Water that bypasses the loads of a chiller returns to its tank through a short straight hose. This piece is the hose's connection on the tank.

- Datum: the outer face of the tank wall, which is 1.2 mm stainless sheet; the piece passes through it and must not leak.
- 8 mm of foam covers the wall, and the hose starts at the foam's face.
- Hose: 12 mm bore, 18 mm outside, held by a worm-drive clip with a 9 mm band.
- The tail of the next fitting begins 80 mm from the wall, on the same axis.
- Flow about 11 L/min, under 0.5 bar, 10 to 25 °C.
- 600 a year.

Thick stainless 304 tube is turned to 12 mm outside and 9 mm inside and parted off at 35 mm. Its 1.5 mm wall is close to the sheet's 1.2 mm, so the weld heats both alike. At 11 L/min the 9 mm bore sees 0.183 L/s over 63.6 mm², or 2.9 m/s, which costs little pressure.

Welded in with its end 5 mm behind the wall's outer face, it stands 30 mm out. The first 12 mm outside are plain and pass through the foam. Three barbs of 13 mm follow over the last 18 mm. Their square backs face the tank and grip the hose, and their slopes face the free end so that it pushes on. The clip closes over the barbs, clear of the foam. The tip lies 50 mm short of the next fitting.

The part in OpenSCAD (millimetres):

```openscad
// Bypass stub. z = 0 lies on its end in the tank, 5 mm behind the wall's outer face, and z points out of the tank.

$fn = 96;

STUB_D = 12;
STUB_BORE = 9;
STUB_BARBS = 18;
BYPASS_STUB_L = 35;

// A profile of [diameter, z] corners, revolved about z.
module turn(corners) {
    rotate_extrude()
        polygon([for (c = corners) [c[0] / 2, c[1]]]);
}

// The corners of a hose tail's barbs, whose backs are square.
function barbs(hose, start, length, count = 4) =
    let (step = length / (count + 1))
    [
        [hose, start],
        for (k = [1 : count])
            let (z = start + k * step)
            each [
                [hose - (k > 1 ? 0.6 : 0), z],
                [hose + 1, z],
                [hose + 1, z + 0.3]
            ],
        [hose - 0.6, start + length]
    ];

turn([
    [STUB_BORE, 0],
    [STUB_D, 0],
    each barbs(STUB_D, BYPASS_STUB_L - STUB_BARBS, STUB_BARBS, 3),
    [STUB_BORE, BYPASS_STUB_L]
]);
```
